The lower tube of a leg prosthesis slides into the split neck of the shin. This part squeezes the neck so that the tube neither turns nor slips. A technician eases it each time the foot's toe-out is set.

- Neck: 40 mm outside diameter, 18.5 mm of straight length, then a 4 mm radius out to the shin. Its wall is 3 mm, with one 2 mm slit.
- Tube inside the neck: 34 mm diameter.
- About 1 kN of hoop tension is spent closing the neck.
- Hold 50 N m of twist, with a good margin.
- Work with one ordinary hand tool, again and again.
- Stay within 35 mm of the tube's axis, under trousers.
- Sweat and rain. 400 a year.

A split ring with one M5 cap screw does the job. At 7 N m the screw pulls 7 / (0.2 × 5 mm) = 7 kN. After 1 kN to close the neck, 2π × 6 kN × 0.15 × 17 mm holds about 96 N m, nearly twice the need.

The ring is 18 mm high, the neck's whole straight length but for 0.5 mm, and 2 mm thick. 7 kN over 35.5 mm² is about 200 MPa, so it is milled from 7075-T6 and anodised against sweat. The bore is 40.05 mm, to slip on by hand.

The screw sits 24 mm from the centre, as near as leaves 0.7 mm between the counterbore for its head and the bore; further out it would bend the lugs more. The lugs run off the ring as tangents, with no notch at their root, and end 29.5 mm out. The screw has 8 mm of thread in the far lug. Corners are rounded by 3 mm for the trousers' sake.

The part in build123d (millimetres):

```python
"""Pylon band."""

import math
from build123d import *

EDGE = 0.4  # usual lead-in and edge break
SLIT = 2  # of all clamps
LOW = (Align.CENTER, Align.CENTER, Align.MIN)


def sin(angle):
    return math.sin(math.radians(angle))


def cos(angle):
    return math.cos(math.radians(angle))


def polar(radius, angle, centre=(0, 0)):
    return centre[0] + radius * cos(angle), centre[1] + radius * sin(angle)


NECK_D = 40
BAND_PLAY = 0.05
BAND_SCREW_Y = 7
BAND_CBORE = 9
BAND_HOLE = 5.5
BAND_LUG = 8
BAND_CORNER = 3
PYLON_BAND = dict(bore=NECK_D + BAND_PLAY, outside=44, height=18, screw=24, lug=29.5)
SIDES = [Rot(90, 0, 0), Rot(-90, 0, 0)]  # z outward on the inner (-y) and the outer side


def outline(points, plane=Plane.XZ):
    with BuildSketch(plane) as sketch:
        with BuildLine():
            for a, b in zip(points, points[1:] + points[:1]):
                RadiusArc(a[:2], b[:2], b[2]) if len(b) > 2 else Line(a[:2], b[:2])
        make_face()
    return sketch.sketch


def band_outline(outside, lug, **_):
    """A ring whose tangents run back to the lug."""
    touch = math.degrees(math.atan2(BAND_LUG, -lug) - math.acos(outside / 2 / math.hypot(lug, BAND_LUG)))
    with BuildSketch() as plan:
        add(outline([(-lug, BAND_LUG), polar(outside / 2, touch), (outside / 2, 0, outside / 2), (*polar(outside / 2, -touch), outside / 2), (-lug, -BAND_LUG)], Plane.XY))
        fillet(plan.vertices().group_by(Axis.X)[0], BAND_CORNER)
    return plan.sketch


def band(bore, outside, height, screw, lug):
    with BuildPart() as part:
        extrude(band_outline(outside, lug), amount=height, dir=(0, 0, 1))
        Hole(bore / 2)
        chamfer(part.edges().group_by(Axis.Z)[-1] + part.edges().group_by(Axis.Z)[0], EDGE)
        Box(2 * lug, SLIT, height, align=(Align.MAX, Align.CENTER, Align.MIN), mode=Mode.SUBTRACT)
        with Locations(Pos(-screw, 0, height / 2) * SIDES[1]):
            Cylinder(2.5, outside, mode=Mode.SUBTRACT)
            Cylinder(BAND_HOLE / 2, outside, align=LOW, mode=Mode.SUBTRACT)
            with Locations((0, 0, BAND_SCREW_Y)):
                Cylinder(BAND_CBORE / 2, outside, align=LOW, mode=Mode.SUBTRACT)
    return part.part


result = band(**PYLON_BAND)
```
